This part joins a robot's last joint to its tool flange and strains measurably under load. Heights are from the joint's end; 0° is +X.

- Joint: Ø77.9 spigot entering 9 mm, eight radial M3 screws at 4.5 mm, Ø3 dowel at radius 36, 270°, the first screw 22.5° from it. A band 9 mm wide and 1.5 mm thick covers the screws. Outside Ø90.
- Tool flange: Ø32 boss seated at 35 mm, Ø12 pilot, six M4 threads on Ø23 from 30°, two Ø4 dowels at radius 12, 0° and 120°. Its rim, at 44.2 mm, may touch only through a gasket squeezed to 1.35 mm.
- Circuit board Ø65, seated at 21 mm, three M2.5 screws on Ø59 at 0°, 90° and 180°.
- M8 connector at 270°, height 29.
- Bonded gauges need 40 microstrain at 100 N, sideways and along the axis.
- Measures to 10 N m; survives 55 N m.
- 5,000 a year.

One piece avoids joints that would slip and spoil the reading. It is turned from 7075, which strains well and springs back, then milled.

Four spokes, 4.5 mm wide and 8 mm deep, carry a Ø32 hub. Were they fixed rigidly at their ends, the two that lie along a side force would take most of it by stretching, and hardly strain. Each spoke therefore ends on a leaf 1.2 mm thick, freed by a curved slot 4 mm wide. The leaves give way lengthwise, and the other two spokes bend. I estimate 90 microstrain sideways and 48 along the axis at 100 N, and 240 MPa at 55 N m, about half the yield. All three are to be tested.

The ledge for the board is milled away under each leaf. The outer wall ends at 42.85 mm, which leaves the gasket its 1.35 mm.

CAD program (build123d, mm):

```python
"""Sensor body. Four gauged spokes carry the hub that the tool flange is screwed to. Their leaves give way along the spokes, so a side force bends the two that lie across it.
100 N gives the gauges 90 microstrain sideways and 48 along the axis; the wrist's 55 N m gives 240 MPa at most, half the yield."""

import math
from dataclasses import dataclass
from functools import cache
from build123d import *

WRIST_2_OFFSET = 119.85
WRIST_3_OFFSET = 116.55
SEAM = 1.5  # between a housing and the piece that it turns
BAND_T = 1.5
RIM_SLANT = 16
RIM_OVER_PORT = 2
LIP_T, LIP_W = 4, 6  # the shoulder in a mouth
DOWEL_D = 3
SINK = 0.3  # of countersunk heads under the band
LEAD_IN = 0.5
BEARING_W = 7
BEARING_SECTION = 6
GUIDE_W = 4
CARRIER_T = 1
CARRIER_DEPTH = 9.5
CARRIER_BEND = 2
KEY_OVER_FLOOR = 5.5
BEARING_BOSS_H = 9
CLUTCH_H = 2.2
FACING_T = 0.5
PRESSURE_T = 0.8
STAR_T = 2
STAR_TO_STEM = 1.3
PIN_COLLAR_H = 3
PIN_STEM_D = 3
PIN_UNDER_STAR = 0.5
SOLENOID_D = 13
PLATE_T = 3
SPACER_T = 1
BOARD_T = 1.6
RING_GAP = 1.4
CAP_WELL_DEPTH = 6.5
CAP_WELL_FLOOR = 2
GASKET_FITTED = 1.35
HOLDER_STANDOFFS = (10, 25)
CLEARANCE = {2.5: 2.9, 3: 3.4, 4: 4.5, 5: 5.5, 6: 6.6, 8: 9}


@dataclass(frozen=True)
class Module:
    """One size of joint. Z runs from the housing's output face to the cap; the side port looks along +X."""
    name: str
    d: float
    axis: float  # height of the port's axis
    port: float  # from the joint's axis to the port's face
    back: float  # from the port's axis to the top of the cap
    band: float
    cap_edge: float
    cap_angles: tuple
    cap_ribs: tuple
    wall: float
    cap_wall: float
    spigot: float
    screw: int
    seam_screws: tuple  # count, length
    gear_screws: tuple
    flange_screws: tuple
    frame: int
    gear_d: float
    gear_circle: float
    spline_d: float
    spline_circle: float
    spline_t: float
    web: float  # height of the output flange's inner face
    seat: float  # height of the gear's seat in the housing
    bulkhead: float
    stator_d: float
    stack: float
    overhang: float
    gap_d: float
    rotor_bore: float
    journal: float
    tail: float
    circlip: tuple  # groove diameter, thickness
    clutch: tuple  # the brake's nested friction washers: waves, count, free height of one
    shim_d: float
    shaft_bore: float
    tube_d: float
    tube_bore: float
    guide_d: float
    encoder: tuple  # ring diameter, pole pairs of the outer track, pole width
    key_angle: float  # a key reaches the output ring's screw from here: over the low side of the rim, or through the side port
    tie: float  # from the cable holder up to the lower tie on its tab
    pin_r: float
    post_r: float
    board_r: float
    motor: tuple  # N m, A rms in each phase
    drive: tuple  # rated and peak N m, degrees a second
    grams: tuple  # gear, motor
    holder_h: int = HOLDER_STANDOFFS[0]
    pocket_y: float | None = None  # the cored pockets under the side port begin so far to each side of its middle

    r = property(lambda s: s.d / 2)
    collar = property(lambda s: s.d - 2 * BAND_T)
    throat = property(lambda s: s.spigot - 2 * LIP_W)
    port_room = property(lambda s: (s.r - s.wall - 1.5, s.port - s.band - LIP_T))  # radius and length, up to the mouth's shoulder
    dowel_r = property(lambda s: (s.spigot - LIP_W) / 2)
    pitch_d = property(lambda s: round(2.54 * s.frame))
    bearing_d = property(lambda s: s.journal + 2 * BEARING_SECTION)
    shaft_bearing = property(lambda s: (s.journal, s.bearing_d, BEARING_W))
    guide_bearing = property(lambda s: (s.neck, s.guide_d, GUIDE_W))
    race = property(lambda s: s.web + s.spline_t)  # where the main bearing begins
    hat = property(lambda s: s.seat - CARRIER_T)  # where the flexspline ends
    land = property(lambda s: s.journal + 5)  # the track of the inner seal
    seal_z = property(lambda s: s.seat - CARRIER_DEPTH + CARRIER_BEND)
    floor = property(lambda s: s.seat + s.bulkhead)
    stack_z = property(lambda s: s.seat + s.overhang + 1.5)
    deck = property(lambda s: s.stack_z + s.stack + s.overhang + 1.5)
    slot_x = property(lambda s: s.gap_d / 2 + 2)
    key_z = property(lambda s: s.floor + KEY_OVER_FLOOR)
    guide_z = property(lambda s: s.deck + 1)
    neck = property(lambda s: s.tube_d - 1)  # both ends of the cable tube
    star_r = property(lambda s: s.pin_r - PIN_STEM_D / 2 - STAR_TO_STEM)
    star_z = property(lambda s: s.deck + BEARING_BOSS_H + 1)
    pressure_z = property(lambda s: s.star_z + STAR_T + FACING_T)
    shim_z = property(lambda s: s.pressure_z + PRESSURE_T + CLUTCH_H)
    pin_z = property(lambda s: s.star_z - PIN_UNDER_STAR - PIN_COLLAR_H)  # the top of the bush
    solenoid_r = property(lambda s: min(s.pin_r, s.board_r - SOLENOID_D / 2))
    plate_z = property(lambda s: s.star_z + 9)
    board_z = property(lambda s: s.plate_z + PLATE_T + SPACER_T)
    board_top = property(lambda s: s.board_z + BOARD_T)
    board_flat = property(lambda s: s.board_r - 7.5)
    tongue = property(lambda s: s.board_flat + 6)  # where the wires pass the cooling plate, beside its tab
    ring_d = property(lambda s: s.encoder[0])
    ring_z = property(lambda s: s.board_top + RING_GAP)
    reader_r = property(lambda s: s.encoder[1] * s.encoder[2] / math.pi - 1.8)  # midway between the two tracks
    hub_z = property(lambda s: s.web - 14.5)
    dish_d = property(lambda s: s.spline_circle + 1.5 * s.screw + 2)
    rim = property(lambda s: s.r + RIM_OVER_PORT - s.r * math.tan(math.radians(RIM_SLANT)))  # above the port's axis
    cap_face = property(lambda s: s.rim + GASKET_FITTED / math.cos(math.radians(RIM_SLANT)))
    cap_foot = property(lambda s: s.rim - (s.r + 4) * math.tan(math.radians(RIM_SLANT)))
    cap_seat = property(lambda s: s.back - CAP_WELL_DEPTH - CAP_WELL_FLOOR)


SMALL_PORT = 57
SMALL = Module("Small", d=90, axis=WRIST_2_OFFSET - SMALL_PORT - SEAM, port=SMALL_PORT, back=55, band=9, cap_edge=7.5, cap_angles=(60, 180, 300), cap_ribs=(110, 180, 250),
               wall=3.5, cap_wall=2.2, spigot=78, screw=3, seam_screws=(8, 10), gear_screws=(8, 25), flange_screws=(12, 20),
               frame=20, gear_d=84, gear_circle=77, spline_d=68, spline_circle=60, spline_t=8.5, web=5, seat=32, bulkhead=8.5,
               stator_d=60, stack=11, overhang=4.5, gap_d=43, rotor_bore=33, journal=25, tail=22, circlip=(21, 1.2), clutch=(3, 1, 2.8), shim_d=30, shaft_bore=18, tube_d=16, tube_bore=12,
               guide_d=21, encoder=(35, 32, 1.5), key_angle=9, tie=8, pin_r=35, post_r=36.5, board_r=40.5, motor=(0.55, 4), drive=(35, 55, 180), grams=(640, 210), pocket_y=24)
FLANGE_L = WRIST_3_OFFSET - SMALL.axis - SEAM
FLANGE_SPIGOT_H = 6.5
FLANGE_DISC_T = 3
SENSOR_L = FLANGE_L - FLANGE_SPIGOT_H - FLANGE_DISC_T - GASKET_FITTED
SENSOR_LEDGE, SENSOR_BORE, SENSOR_ROOM = 21, 54, 80
SPOKE_Z, SPOKE_T, SPOKE_W, HUB_D, HUB_BORE, HUB_CIRCLE = 27, 8, 4.5, 32, 12, 23
SPOKE_ANGLES = (45, 135, 225, 315)
SPOKE_FILLET = 2.5
LEAF_T, LEAF_SLOT, LEAF_ARC = 1.2, 4, 26  # each spoke ends on a leaf, which a slot frees for so many degrees to each side
LEAF_RELIEF_R, LEAF_RELIEF_W, LEAF_RELIEF_ARC = 28.5, 8, 24.5  # the board's ledge is milled away under each leaf
HUB_DOWEL_D = 4
HUB_DOWEL_R = 12
HUB_DOWEL_ANGLES = (0, 120)
TOOL_BOARD_CIRCLE = 59
TOOL_BOARD_ANGLES = (0, 90, 180)
TOOL_SOCKET_Z, TOOL_SOCKET_R, TOOL_SOCKET_FLAT = 29, 42, 14
ROOTED = (Align.CENTER, Align.CENTER, Align.MIN)
HUNG = (Align.CENTER, Align.CENTER, Align.MAX)


def polar(radius, angle):
    return radius * math.cos(math.radians(angle)), radius * math.sin(math.radians(angle))


def bolt_circle(d, count, start=None):
    """Evenly spaced points, half a step off the X axis unless a start is given."""
    return [polar(d / 2, (180 / count if start is None else start) + 360 * k / count) for k in range(count)]


def corners(points):
    """Turns rows of (diameter, z, chamfer, arc radius from the row before) into (radius, z, arc radius)."""
    rows = [(*p, 0, 0)[:4] for p in points]
    spots = [Vector(d / 2, z) for d, z, _, _ in rows]
    out = []
    for k, (_, _, size, arc) in enumerate(rows):
        ends = [spots[k] + (other - spots[k]).normalized() * size for other in (spots[k - 1], spots[(k + 1) % len(spots)])] if size else [spots[k]]
        out += [(end.X, end.Y, 0 if n else arc) for n, end in enumerate(ends)]
    return out


def half_section(points):
    """The half section of a round piece, in the XZ plane."""
    rows = corners(points)
    with BuildSketch(Plane.XZ) as half:
        with BuildLine():
            for a, b in zip(rows[-1:] + rows, rows):
                RadiusArc(a[:2], b[:2], b[2]) if b[2] else Line(a[:2], b[:2])
        make_face()
    return half.sketch


def seam_screw_seats(s, d=None):
    """The ring of radial screws in a mouth's frame; each Z points outward, from the head's face unless a diameter is given."""
    count = s.seam_screws[0]
    start = 90 + 180 / count
    return [Rot(Z=start + 360 * k / count) * Pos(d / 2 if d else s.collar / 2 - SINK, 0, -s.band / 2) * Rot(Y=90) for k in range(count)]


@cache
def mouth(s):
    """What is cut away to make a mouth: the bore for a spigot, the seat of the band, the screw holes and the dowel hole."""
    head = 1.12 * s.screw
    with BuildPart() as cut:
        revolve(half_section([(0, -s.band), (s.spigot, -s.band), (s.spigot, -LEAD_IN), (s.spigot + 2 * LEAD_IN, 0), (s.collar, 0),
                              (s.collar, -s.band), (s.d + 2, -s.band), (s.d + 2, 5), (0, 5)]), Axis.Z)
        with Locations(*seam_screw_seats(s)):
            Cylinder(CLEARANCE[s.screw] / 2, (s.collar - s.spigot) / 2 + 1, align=HUNG)
            with Locations((0, 0, 1 + SINK)):
                Cone(1, head + 1 + SINK, head + SINK, align=HUNG)
        with Locations((0, s.dowel_r, 1 - s.band)):
            Cylinder(DOWEL_D / 2 + 0.05, LIP_T + 1.5, align=HUNG)
    return cut.part


HUB_DOWELS = [polar(HUB_DOWEL_R, angle) for angle in HUB_DOWEL_ANGLES]
LEAF_SLOT_R = SENSOR_BORE / 2 + LEAF_T + LEAF_SLOT / 2


def sensor_body_section():
    s = SMALL
    return [(s.spigot, 0, LEAD_IN), (s.collar, 0), (s.collar, s.band), (s.d, s.band), (s.d, SENSOR_L), (SENSOR_ROOM, SENSOR_L), (SENSOR_ROOM, SPOKE_Z + SPOKE_T),
            (HUB_BORE, SPOKE_Z + SPOKE_T, LEAD_IN), (HUB_BORE, SPOKE_Z), (SENSOR_BORE, SPOKE_Z), (SENSOR_BORE, SENSOR_LEDGE), (s.throat, SENSOR_LEDGE), (s.throat, s.band), (s.spigot, s.band)]


def spoke_windows():
    with BuildSketch() as windows:
        Circle(SENSOR_BORE / 2)
        Circle(HUB_D / 2, mode=Mode.SUBTRACT)
        with PolarLocations(0, 2, 45, 180):
            Rectangle(SENSOR_ROOM, SPOKE_W, mode=Mode.SUBTRACT)
        fillet(windows.vertices().filter_by(lambda v: abs(v.Y) > 0.01), SPOKE_FILLET)
    return windows.sketch


def leaf_slots(radius, width, arc):
    """One curved slot across the end of each spoke."""
    with BuildSketch() as slots:
        for angle in SPOKE_ANGLES:
            with BuildLine(mode=Mode.PRIVATE) as middle:
                CenterArc((0, 0), radius, angle - arc, 2 * arc)
            SlotArc(middle.wire(), width)
    return slots.sketch


with BuildPart() as piece:
    revolve(half_section(sensor_body_section()), Axis.Z)
    with Locations(Rot(X=180)):
        add(mouth(SMALL), mode=Mode.SUBTRACT)
    extrude(spoke_windows(), amount=SENSOR_L, mode=Mode.SUBTRACT)
    extrude(leaf_slots(LEAF_RELIEF_R, LEAF_RELIEF_W, LEAF_RELIEF_ARC), amount=SPOKE_Z, dir=(0, 0, 1), mode=Mode.SUBTRACT)
    extrude(leaf_slots(LEAF_SLOT_R, LEAF_SLOT, LEAF_ARC), amount=SENSOR_L, dir=(0, 0, 1), mode=Mode.SUBTRACT)
    with Locations(*bolt_circle(HUB_CIRCLE, 6)):
        Cylinder(CLEARANCE[4] / 2, SENSOR_L, align=ROOTED, mode=Mode.SUBTRACT)
    with Locations(*HUB_DOWELS):
        Cylinder((HUB_DOWEL_D + 0.02) / 2, SENSOR_L, align=ROOTED, mode=Mode.SUBTRACT)
    with Locations(*[(*polar(TOOL_BOARD_CIRCLE / 2, angle), SENSOR_LEDGE) for angle in TOOL_BOARD_ANGLES]):
        Cylinder(1.25, 6, align=ROOTED, mode=Mode.SUBTRACT)
    with Locations(Pos(0, -TOOL_SOCKET_R, TOOL_SOCKET_Z) * Rot(X=90)):
        Box(SMALL.d, TOOL_SOCKET_FLAT, 10, align=ROOTED, mode=Mode.SUBTRACT)
        Cylinder(4, TOOL_SOCKET_R - SENSOR_BORE / 2 + 1, align=HUNG, mode=Mode.SUBTRACT)

result = piece.part
```
